Design the carrier between the steering shaft and the drive wheel of a small indoor tug. Datum: the steering axis at floor level; x forward, y left.

The wheel is 200 mm in diameter and 60 wide, centred on the axis with its axle at height 100. The gearmotor sits to its left. Its upright flange face is at y 41, with a 50 mm pilot, 5 long, on the axle line and four M8 threads at ±28 in x and height. The wheel's hub is hollow on that side, with room for screw heads.

Above, the steering shaft has a 36 mm collar face at height 220 and a 24.85 mm spigot below it, cut to suit. Two cable clips need M5 threads near that level, at (−50, −16) and (−26, −29).

Everything turns 90° each way; stay within 100 mm of the axis. The tyre carries 730 N and brakes with 440 N.

With the motor on one side, a single leg is enough, and the wheel can be pulled off the other side. One piece of 7.94 mm S355 is laser-cut and bent once into leg and crown. It is drilled, welded to the shaft and zinc plated.

The leg's inner face is at y 33, 3 mm from the tyre. The crown's underside is at 212, 12 mm above the tread. The gearbox pilot enters a 50.3 mm hole.

The wheel load acts 37 mm from the leg's middle: 730 × 0.037 = 27 N m. Through the upper bolt holes that gives about 32 MPa. Braking twists the crown with 95 N m, about 40 MPa of shear across its 112 mm width.

The front edge runs straight through the bend, 28 mm ahead of the shaft's collar, so no notch lies beside the weld. The rear edge widens to x −66, and the crown there carries the clips. Fatigue at the weld is still to be tested.

CAD program (CadQuery, mm):

```python
"""Fork."""

import math
import cadquery as cq

HEAVY = 7.94
CLEAR = {3: 3.4, 4: 4.5, 5: 5.5, 6: 6.6, 8: 9}  # clearance holes
CLIP = (16, 12, 1.4, 16)
FORK_CLIP_X = -50
CONSOLE_PLUG, CONSOLE_PLUG_AT = (9.6, 26, 34, 6), (-8, -42)  # IEC 61076-2-104, M8: diameter, plug, socket, thread; where they meet on the fork's crown
SOCKET_CLIP, SOCKET_CLIP_X = (CONSOLE_PLUG[0], 12, 1.4, 13), -26
WHEEL_D = 200
WHEEL_Z = WHEEL_D / 2
FORK_Y, FORK_R, CROWN_Z = 33, 12, 212
FORK_OUT = FORK_Y + HEAVY
FORK_LEG, FORK_NECK, FORK_CROWN = (46, 56, 160), -66, (-14, -48, -20)  # half width, foot, shoulder; rear edge; where the right edge turns in, its y there and at the front
GEAR_PILOT = 50
GEAR_BOLTS = [(x, WHEEL_Z + z) for x in (-28, 28) for z in (-28, 28)]
FORK_BORES = (GEAR_PILOT + 0.3, 25)


def fork_leg():
    """The leg, up to where the bend begins. Its front edge runs straight on through the bend, well ahead of the shaft's weld."""
    half, foot, shoulder = FORK_LEG
    top = CROWN_Z - FORK_R
    return (
        cq.Workplane("XZ", origin=(0, FORK_OUT, 0))
        .polyline([(-half, foot), (half, foot), (half, top), (FORK_NECK, top), (FORK_NECK, shoulder), (-half, WHEEL_Z + 10)])
        .close()
        .extrude(HEAVY)
        .edges("|Y and <Z")
        .fillet(14)
        .edges("|Y")
        .edges(cq.selectors.BoxSelector((FORK_NECK - 1, FORK_Y, WHEEL_Z), (0, FORK_OUT, shoulder + 1)))
        .fillet(30)
        .pushPoints([(0, WHEEL_Z)])
        .circle(FORK_BORES[0] / 2)
        .cutBlind(HEAVY)
        .pushPoints(GEAR_BOLTS)
        .circle(CLEAR[8] / 2)
        .cutBlind(HEAVY)
    )


def fork_crown():
    """The crown, from where the bend ends."""
    front, (turn, far, near) = FORK_LEG[0], FORK_CROWN
    end = FORK_Y - FORK_R
    return (
        cq.Workplane("XY", origin=(0, 0, CROWN_Z))
        .polyline([(FORK_NECK, far), (turn, far), (front, near), (front, end), (FORK_NECK, end)])
        .close()
        .extrude(HEAVY)
        .edges("|Z")
        .edges(cq.selectors.NearestToPointSelector((FORK_NECK, far, CROWN_Z + HEAVY / 2)))
        .fillet(10)
        .edges("|Z")
        .edges(cq.selectors.BoxSelector((turn - 1, far - 1, CROWN_Z), (front + 1, near + 1, CROWN_Z + HEAVY)))
        .fillet(20)
        .pushPoints([(0, 0)])
        .circle(FORK_BORES[1] / 2)
        .cutBlind(HEAVY)
        .pushPoints(fork_threads())
        .circle(5 / 2)
        .cutBlind(HEAVY)
    )


def fork_bend():
    """The quarter bend between the leg and the crown."""
    y, z = FORK_Y - FORK_R, CROWN_Z - FORK_R
    outer = FORK_R + HEAVY
    diagonal = math.sqrt(0.5)
    return (
        cq.Workplane("YZ", origin=(rear, 0, 0))
        .moveTo(y + FORK_R, z)
        .lineTo(y + outer, z)
        .threePointArc((y + outer * diagonal, z + outer * diagonal), (y, z + outer))
        .lineTo(y, z + FORK_R)
        .threePointArc((y + FORK_R * diagonal, z + FORK_R * diagonal), (y + FORK_R, z))
        .close()
        .extrude(front - rear)
    )


def fork_threads():
    """x, y of the M5 holes for the clips on the crown."""
    return [(FORK_CLIP_X, -CLIP[3]), (SOCKET_CLIP_X, CONSOLE_PLUG_AT[1] + SOCKET_CLIP[3])]


rear, front = FORK_NECK, FORK_LEG[0]
result = fork_leg().union(fork_bend()).union(fork_crown())
```
